Fingers must be kept out of the place where a pinion meets its rack on a router's gantry drive.

Datum: the pinion's axis, and the gearbox's front face.
- Pinion: 44 mm over its teeth, which lie 20 to 40 mm from the face. The shaft also ends at 40 mm.
- Rack: its tooth tips run 18 mm from the axis. It lies 20 to 40 mm from the face, like the pinion's teeth.
- The drive's own plate fills the first 9.9 mm. It swings, and can take the pinion 2.6 mm away from the rack.
- A fixed steel wall stands 60 mm from the face. It has two holes for M6 screws from behind, 34 mm either side of the axis along the rack and 9.5 mm away from the rack.
- Room: a post begins 50 mm along the rack, and a block 47 mm behind the axis.
- Stone dust. 40 a year.

The guard has to stand on the fixed wall and reach over a pinion that moves, so it is a deep cup with one open side. At 40 a year it is milled from aluminium 6061-T6 bar, in one piece of 84 × 63 × 48 mm.

The pocket is 54 mm wide and 31 mm deep. That leaves 5 mm round the teeth, and 2.4 mm when the pinion has swung back. Its floor clears the shaft's end by 3 mm, and its rim stops 2.1 mm short of the moving plate. Toward the rack its walls end 4 mm from the tooth tips, too narrow for a finger. A floor that ended there too would leave a gap of 20 mm between the rack's outer face and the wall, through which a finger can reach the ends of the meshing teeth. So the floor alone runs on to 30 mm from the axis, passing 3 mm in front of the rack; this takes a bar 63 mm wide instead of 47.

The floor is 17 mm thick because it fills the space to the wall and holds the two M6 threads. These are blind, 13 mm deep, so dust has no way through. The wall behind the pinion is 6 mm thick, and its outer corners have 8 mm radii.

CAD program (CadQuery, mm):

```python
"""X pinion guard. Its floor is screwed to the fixed wall.

The origin is on the pinion's axis at the guard's rim, 12 mm from the gearbox's face; x runs along the rack, y toward it, z toward the wall.
"""

import cadquery as cq

BOTH = (-1, 1)
PITCH = {4: 0.7, 5: 0.8, 6: 1, 8: 1.25, 10: 1.5, 12: 1.75, 16: 2}
NIP_W, NIP_ENDS, NIP_POCKET, NIP_DEPTH, NIP_FLOOR, NIP_SCREW_X = 84, (-33, 14), 54, 31, 17, 34  # the walls of a pinion's guard end 4 short of the rack's teeth
NIP_FLOOR_END = 30  # the floor alone runs on past the mesh, 3 in front of the rack
NIP_SCREWS = [(s * NIP_SCREW_X, sum(NIP_ENDS) / 2) for s in BOTH]


def blind(part, points, screw, thread):
    """Blind tapped holes, drilled three pitches deeper than their thread."""
    return (
        part.pushPoints(points)
        .hole(screw, thread)
        .pushPoints(points)
        .hole(screw - PITCH[screw], thread + 3 * PITCH[screw])
    )


def block(x, y, z):
    """A box between pairs of coordinates."""
    return cq.Workplane("XY", origin=(x[0], y[0], z[0])).box(x[1] - x[0], y[1] - y[0], z[1] - z[0], centered=False)


def across(width):
    return -width / 2, width / 2


def nip_pocket(width=NIP_POCKET):
    return (
        cq.Workplane("XY")
        .center(0, NIP_ENDS[1] / 2 + 1)
        .slot2D(NIP_ENDS[1] + 2 + width, width, 90)
        .extrude(NIP_DEPTH)
    )


floor = NIP_FLOOR

part = (
    block(across(NIP_W), NIP_ENDS, (0, NIP_DEPTH + floor))
    .union(block(across(NIP_W), (NIP_ENDS[1], NIP_FLOOR_END), (NIP_DEPTH, NIP_DEPTH + floor)))  # keeps fingers from the ends of the meshing teeth
    .edges("|Z")
    .edges("<Y")
    .fillet(8)
    .cut(nip_pocket())
)

result = blind(part.faces(">Z").workplane(origin=(0, 0, 0)), NIP_SCREWS, 6, 13)
```
